At the lower end of a robot's forearm rod, a head must hold the wrist's bearings. All sizes count from the wrist's axis.

1. The rod is a carbon tube, 20 mm outside and 16 mm inside, that starts at 107.5 mm. Its far end takes a like plug, with a vent of its own.
2. Two 6900 bearings (10 x 22 x 6 mm) sit side by side, centred on the rod's axis. They go in from one side, by their outer rings. Parts of 13.6 mm diameter stand 1.5 mm out of each inner ring.
3. The head swings in a fork with a 16 mm slot. The slot's floor is 14.5 mm behind the axis. The fork stands on a plate, whose top is 14 mm below the axis. Both reach 10 mm past the axis toward the rod. The shoulder of the fork's pin, 13 mm in diameter, clamps the bearings and their projecting parts to one cheek.
4. A bracing sheet is screwed on with M6 at 71 and 96 mm. It lies 12 mm from the rod's axis, parallel to the wrist's axis, and may be on either side.
5. Loads: 0.5 kN along the rod, up to 0.85 kN on each bearing.
6. Yearly number: 240.

The head is milled from 7075, because the ring round the bearings has to be thin. With 13 mm of radius it clears the plate under the fork by 1 mm and the slot's floor by 1.5 mm, and leaves 2 mm of metal round the 22 mm seat.

The eye is 13.6 mm wide: two bearings and a lip of 0.8 mm on each side. One lip is a real stop with a 19 mm bore; the other side is open for pressing in. The bearings' projecting parts stand 0.7 mm out of the eye, so one touches the fork's cheek, the other the pin's shoulder, and the head neither.

From 36 mm on, the head is a 24 mm square bar, which gives the bracing sheet its seat. The M6 threads run right through, so either side serves.

A 15.8 mm plug, 35 mm long, is bonded into the rod; 0.5 kN is only 0.3 MPa on the glue. A 4 mm vent leads from its tip to the nearer M6 thread and lets trapped air out, even if glue stops the vent at the far end.

The part in build123d (millimetres):

```python
"""Wrist head."""

from build123d import *

LEAD = 0.5  # lead-in chamfers
SEAT_PRESS = 0.02  # for an N7 seat; half of it gives M7, as here
GLUE_GAP = 0.2  # on diameter
ROD_BORE = 16
ROD_PLUG_L = 35
BAR, HEAD_L, HEAD_SCREWS = 24, 107, (71, 96)
PLUG_VENT_D, PLUG_VENT_L = 4, HEAD_L + ROD_PLUG_L - HEAD_SCREWS[1] - 1
EYE_BLEND = 20
WRIST_BEARING = (10, 13.8, 22, 6)  # 6900, 1.27 kN static: 1.5 times its load with 40 kg at 2 g
WRIST_SEAT = WRIST_BEARING[2] - SEAT_PRESS / 2
WRIST_EYE_R, WRIST_NECK, WRIST_BLEND, WRIST_LIP, WRIST_LIP_BORE = 13, 36, 5, 0.8, 19
WRIST_EYE_W = 2 * (WRIST_BEARING[3] + WRIST_LIP)
DOWN = (Align.CENTER, Align.CENTER, Align.MAX)
UP = (Align.CENTER, Align.CENTER, Align.MIN)


def rounded(corners):
    """An outline through corners (x, y, radius)."""
    with BuildSketch() as outline:
        with BuildLine():
            Polyline(*[c[:2] for c in corners], close=True)
        make_face()
        for x, y, radius in corners:
            if radius:
                fillet(outline.vertices().sort_by_distance((x, y, 0))[0], radius)
    return outline.sketch


def hole(points, out, diameter, depth, lead=0):
    """Holes from a face that looks along out, with a lead-in."""
    with Locations(*[Plane(origin=p, z_dir=out).location for p in points]):
        Cylinder(diameter / 2, depth, align=DOWN, mode=Mode.SUBTRACT)
        if lead:
            Cone(diameter / 2, diameter / 2 + lead, lead, align=DOWN, mode=Mode.SUBTRACT)


X, Y, Z = Vector(1, 0, 0), Vector(0, 1, 0), Vector(0, 0, 1)


def rod_plug(head):
    """A head's plug, bonded into the carbon rod, with its vent into the nearer of the two threads for the brace"""
    with Locations(Plane.YZ.offset(HEAD_L).location):
        Cylinder((ROD_BORE - GLUE_GAP) / 2, ROD_PLUG_L, align=UP)
    chamfer(head.faces().sort_by(Axis.X)[-1].edges(), LEAD)
    hole([(s, BAR / 2, 0) for s in HEAD_SCREWS], Y, 6, BAR)
    hole([(HEAD_L + ROD_PLUG_L, 0, 0)], X, PLUG_VENT_D, PLUG_VENT_L)


def head_outline(eye):
    with BuildSketch() as outline:
        Circle(eye)
        Rectangle(HEAD_L, BAR, align=(Align.MIN, Align.CENTER))
        fillet([v for v in outline.vertices() if 0 < v.X < eye], EYE_BLEND)
    return outline.sketch


with BuildPart() as head:
    extrude(head_outline(WRIST_EYE_R), BAR / 2, both=True)
    for side in (1, -1):
        cheek = rounded([(-BAR, side * WRIST_EYE_W / 2, 0), (WRIST_NECK, side * WRIST_EYE_W / 2, WRIST_BLEND), (WRIST_NECK, side * BAR, 0), (-BAR, side * BAR, 0)])
        extrude(Plane.XZ * cheek, BAR, both=True, mode=Mode.SUBTRACT)
    rod_plug(head)
    hole([(0, 0, -WRIST_EYE_W / 2)], -Z, WRIST_SEAT, WRIST_EYE_W - WRIST_LIP, LEAD)
    hole([(0, 0, WRIST_EYE_W / 2)], Z, WRIST_LIP_BORE, WRIST_EYE_W)

result = head.part
```
